Two level rails under a survey aircraft's hub carry its battery and instruments. Four of these parts hold the rails up.

- Rail: 12 mm carbon tube. The part is slid on from the rail's end, finds its own place along it, and is then fixed. It must not mark or crush the tube.
- Hub: a flat plate, 2.5 mm thick, whose underside lies 66.5 mm above the rail's axis. Two M3 screws come down through it, 7 mm to each side of the rail's centre line, square to the rail.
- Load: a hard landing pulls the whole set down with 230 N, of which up to 80 N falls on one part.
- Yearly need: 200.

One hanger carries up to 80 N. A stem of 6 x 8 mm sees 80 / 48 = 1.7 MPa, so strength decides nothing and the stem is kept slim for weight.

The whole profile is milled from 8 mm thick 6061, with the rail's bore square through it. At the top it widens to a 22 mm head, which takes the two M3 threads 14 mm apart and 7 mm deep. An M3 x 8 screw through the 2.5 mm plate uses 5.5 mm of that.

At the foot, a 12.1 mm bore slides freely on the rail. A 2 mm slit below it and one M3 screw across the jaws close the bore all round the tube, so nothing digs into the carbon. Both mouths of the bore have a 0.5 mm lead-in, since the part may go on from either end.

The model, in build123d:

```python
"""Hanger. The origin is on the rail's axis, midway through the part's thickness; y is up and z runs along the rail.
FLOOR_Z, the top of the hub's plate, and RAIL_Z, the rail's axis, are heights above the ground."""

import math
from build123d import *

PITCH = {2: 0.4, 2.5: 0.45, 3: 0.5, 4: 0.7, 5: 0.8}
CLEAR = {2: 2.4, 2.5: 2.9, 3: 3.4, 4: 4.5}
SLIT, LEAD_IN = 2, 0.5
FLOOR_T = 2.5
FLOOR_Z = 387
HUB_Z = FLOOR_Z - FLOOR_T
SEAT_PLAY = 0.1
RAIL_D = 12
RAIL_Z = 318
CLAMP_T, CLAMP_R, JAW_W, JAW_Z, JAW_SCREW_Z = 8, 9, 13, -14, -10
HANGER_STEM = 6
HANGER_HEAD = (22, 9)
HANGER_HOLES = (-7, 7)
HANGER_THREAD = 7


def facing(point, way):
    """The place whose z axis points that way from the point."""
    return Plane(origin=point, z_dir=way).location


def belt(*wheels):
    """The face inside a belt led anticlockwise round (x, y, radius) wheels; radius 0 is a corner."""
    runs = []
    for (x0, y0, r0), (x1, y1, r1) in zip(wheels, wheels[1:] + wheels[:1]):
        out = math.atan2(y1 - y0, x1 - x0) - math.acos((r0 - r1) / math.hypot(x1 - x0, y1 - y0))
        n = Vector(math.cos(out), math.sin(out))
        runs.append((Vector(x0, y0) + n * r0, Vector(x1, y1) + n * r1))
    edges = []
    for (a, b), (c, _), wheel in zip(runs, runs[1:] + runs[:1], wheels[1:] + wheels[:1]):
        edges.append(Edge.make_line(a, b))
        if wheel[2]:
            edges.append(Edge.make_tangent_arc(b, (b - a).normalized(), c))
    return Face(Wire(edges))


def outline(*corners):
    """The face inside anticlockwise (x, y) or (x, y, fillet radius) corners."""
    wheels = []
    for before, here, after in zip(corners[-1:] + corners[:-1], corners, corners[1:] + corners[:1]):
        at, radius = Vector(*here[:2]), here[2] if len(here) > 2 else 0
        back, on = (Vector(*before[:2]) - at).normalized(), (Vector(*after[:2]) - at).normalized()
        if radius:
            at += (back + on).normalized() * radius / math.sin(math.radians(back.get_angle(on)) / 2)
        wheels.append((at.X, at.Y, math.copysign(radius, on.cross(back).Z)))
    return belt(*wheels)


def both_sides(*corners):
    """An outline that is symmetric about x = 0, from its right half, listed upward."""
    return outline(*corners, *((-c[0], *c[1:]) for c in reversed(corners)))


def tapped(size, depth):
    """Blind threads at the current locations, drilled three pitches deeper."""
    Hole(size / 2, depth)
    Hole((size - PITCH[size]) / 2, depth + 3 * PITCH[size])


def seat(diameter, depth):
    """A bore with its lead-in at the current locations."""
    Cylinder(diameter / 2, depth, align=DOWN, mode=Mode.SUBTRACT)
    Cone(diameter / 2, diameter / 2 + LEAD_IN, LEAD_IN, align=DOWN, mode=Mode.SUBTRACT)


DOWN = (Align.CENTER, Align.CENTER, Align.MAX)


def rail_jaws():
    """The rail's bore, the slit under it and the screw across."""
    with Locations((0, 0, CLAMP_T / 2), facing((0, 0, -CLAMP_T / 2), (0, 0, -1))):
        seat(RAIL_D + SEAT_PLAY, CLAMP_T)
    with Locations((0, JAW_Z / 2)):
        Box(SLIT, -JAW_Z, 2 * CLAMP_T, mode=Mode.SUBTRACT)
    with Locations(facing((JAW_W / 2, JAW_SCREW_Z, 0), (1, 0, 0))):
        Hole(CLEAR[3] / 2, JAW_W / 2)
        Hole(3 / 2, JAW_W + 2)


top, (head_w, head_h) = HUB_Z - RAIL_Z, HANGER_HEAD
with BuildPart() as hanger:
    with BuildSketch():
        add(both_sides((JAW_W / 2, JAW_Z, 1), (JAW_W / 2, -6.5, 2.5), (CLAMP_R, -3.5, 3), (CLAMP_R, 5, 8), (HANGER_STEM / 2, 12, 6),
                       (HANGER_STEM / 2, top - head_h - 8, 6), (head_w / 2, top - head_h - 2, 2), (head_w / 2, top)))
    extrude(amount=CLAMP_T / 2, both=True)
    rail_jaws()
    with Locations([facing((x, top, 0), (0, 1, 0)) for x in HANGER_HOLES]):
        tapped(3, HANGER_THREAD)

result = hanger.part
```
